A small friction clutch protects a robot's neck servo by slipping at 2.5 N m. This part presses on the outer of its two friction washers, which measures 22.2 mm inside and 40 mm outside, and must turn with the hub while staying free to move along it. The hub's end lies 1 mm below the washer's face. On it stand four M3 socket heads, 5.5 mm across and 3 mm high, evenly spaced on a 14 mm circle.

A coil spring, 22.5 mm inside and 28.5 mm outside, bears on the part's other side with 224 N. Half the slip torque, 1.25 N m, passes through the part. The washers may wear by up to 1 mm in all. Dry, indoors, 200 a year.

The four screw heads are already there and turn with the hub, so I use them as the drive and save a key or spline. The plate is a 40 mm disc, covering the washer, with a square opening of 15.9 mm and 3 mm corner radii. Each corner is concentric with a screw head and clears it by 0.25 mm, so the plate slides down as the washers wear.

The heads push at a 4.95 mm lever: 1.25 N m / (4 × 4.95 mm) = 63 N each, light work for steel. At 3 mm thick, the plate still covers the heads after the full 1 mm of wear, so they never reach past it into the spring's side. The opening's corners lie on a 20 mm circle, inside the spring's 22.5 mm, so the spring has a full seat.

It is laser-cut stainless, tumbled so that no burr bites the washer. Bare, it won't rust against it.

The model, in build123d:

```python
"""Clutch plate. Its square opening slides on the heads of the hub's four screws, which turn it."""

import math
from build123d import *

STEEL_T = 3
HORN_PCD = 14
CLUTCH_D = 40
TRIPOD = 6.35  # 1/4-20 UNC
CUT = Mode.SUBTRACT


def cos(angle):
    return math.cos(math.radians(angle))


HEADS = {"ISO4762": {3: (5.5, 3), 4: (7, 4), 5: (8.5, 5), 6: (10, 6)}, "ISO7380": {3: (5.7, 1.65), 4: (7.6, 2.2), 5: (9.5, 2.75), 6: (10.5, 3.3), 8: (14, 4.4), TRIPOD: (11, 3.3)},
         "TAPPING": {2.2: (4.2, 1.83), 2.9: (5.5, 2.41), 4.2: (8, 3.49)}}

side = HORN_PCD * cos(45) + HEADS["ISO4762"][3][0] + 0.5
with BuildPart() as p:
    with BuildSketch():
        Circle(CLUTCH_D / 2)
        RectangleRounded(side, side, 3, mode=CUT)
    extrude(amount=STEEL_T)

result = p.part
```
